A folding drone arm is locked by a hand lever, and this short piece passes the lever's push to the arm, up to 1 kN in compression. It swings through 20 degrees on a 6 mm slotted spring pin, pressed into both walls of a 31 mm wide space in the lever, and at its other end it holds a bought M5 ball stud with an 8 mm ball, whose centre must sit 28.8 mm from the pin and be adjustable by about a millimetre, then locked by a thin nut. A 5 mm coil spring bears on its back about 10 mm from the pin, toward the ball, and turns it until it stops against the lever; 160,000 a year work outdoors in spray and dust.

All that matters in shape lies in one profile, so I extrude it in 6061-T6 with the pin hole formed roughly, saw it 30 mm wide, and drill and tap it. Anodising keeps off the spray.

The width nearly fills the lever's space, so the link can't cock on its pin. The pin hole is drilled to 6.9 mm, because a 6 mm slotted spring pin measures 6.4 to 6.7 mm when free and springs back toward that between the lever's walls. In a 6.4 mm hole it could be up to 0.3 mm too big and bind the link against its small spring; at 6.9 mm even the largest pin has 0.2 mm of play. Under load the link sits back by half the play, at most 0.45 mm on a pin still at 6 mm, and the stud's adjustment makes that good. 1 kN over 6 × 30 mm, less the 5 mm mouth of the thread on the loaded side, is about 6.2 MPa, which is little for 6061-T6.

The nose ends 16 mm from the pin. That leaves room for the thin nut and for adjustment before the ball's 28.8 mm. The M5 thread runs in from the nose to the pin hole, and the stud has about 6 mm of it engaged. A heel on the far side of the pin meets the lever and stops the swing. A shallow 6 mm pocket, about 2 mm deep, keeps the spring in place.

CAD program (FreeCAD, mm):

```python
"""Latch link."""

import math

import FreeCAD as App
import Part
from FreeCAD import Vector

UP = Vector(0, 0, 1)
DOWN = Vector(0, 0, -1)
RIGHT = Vector(1, 0, 0)
LINK_PIN = (90, 73)
BALL_AT = (61.5, 69)
LINK_W = 30
LINK_NOSE = 16
LINK_SPRING = (79, 75.5, 83.5)
LINK_COIL = 5


def prism(corners, height):
    """A solid through corners (x, y, radius), extruded evenly to both sides of z = 0."""
    points = [Vector(x, y, -height / 2) for x, y, r in corners]
    body = Part.Face(Part.makePolygon(points + points[:1])).extrude(UP * height)
    for x, y, r in corners:
        if r:
            edges = [e for e in body.Edges if e.CenterOfMass.distanceToPoint(Vector(x, y, 0)) < 0.001]
            body = body.makeFillet(r, edges)
    return body


LINK = App.Placement(
    Vector(*LINK_PIN, 0),
    App.Rotation(UP, math.degrees(math.atan2(LINK_PIN[1] - BALL_AT[1], LINK_PIN[0] - BALL_AT[0]))),
)
to_link = LINK.inverse()
spring_at = to_link.multVec(Vector(LINK_SPRING[0], LINK_SPRING[1] + 3, 0))
spring_along = to_link.Rotation.multVec(Vector(0, -1, 0))

# The pin hole clears a 6 mm slotted pin, which springs back to as much as 6.7 between the lever's walls
LINK_HOLES = [
    Part.makeCylinder(6.9 / 2, LINK_W, Vector(0, 0, LINK_W / 2), DOWN),
    Part.makeCylinder(5 / 2, LINK_NOSE - 1.5, Vector(-LINK_NOSE, 0, 0), RIGHT),  # tap
    Part.makeCylinder((LINK_COIL + 1) / 2, 3, spring_at, spring_along),
]

link = prism(
    [(-LINK_NOSE, -4.75, 0.5), (-8, -4.75, 0), (-4, -6, 3), (5, -6, 5), (10.4, 6, 1), (-LINK_NOSE, 6, 0.5)],
    LINK_W,
)
for hole in LINK_HOLES:
    link = link.cut(hole)

result = link.removeSplitter()
Part.show(result)
```
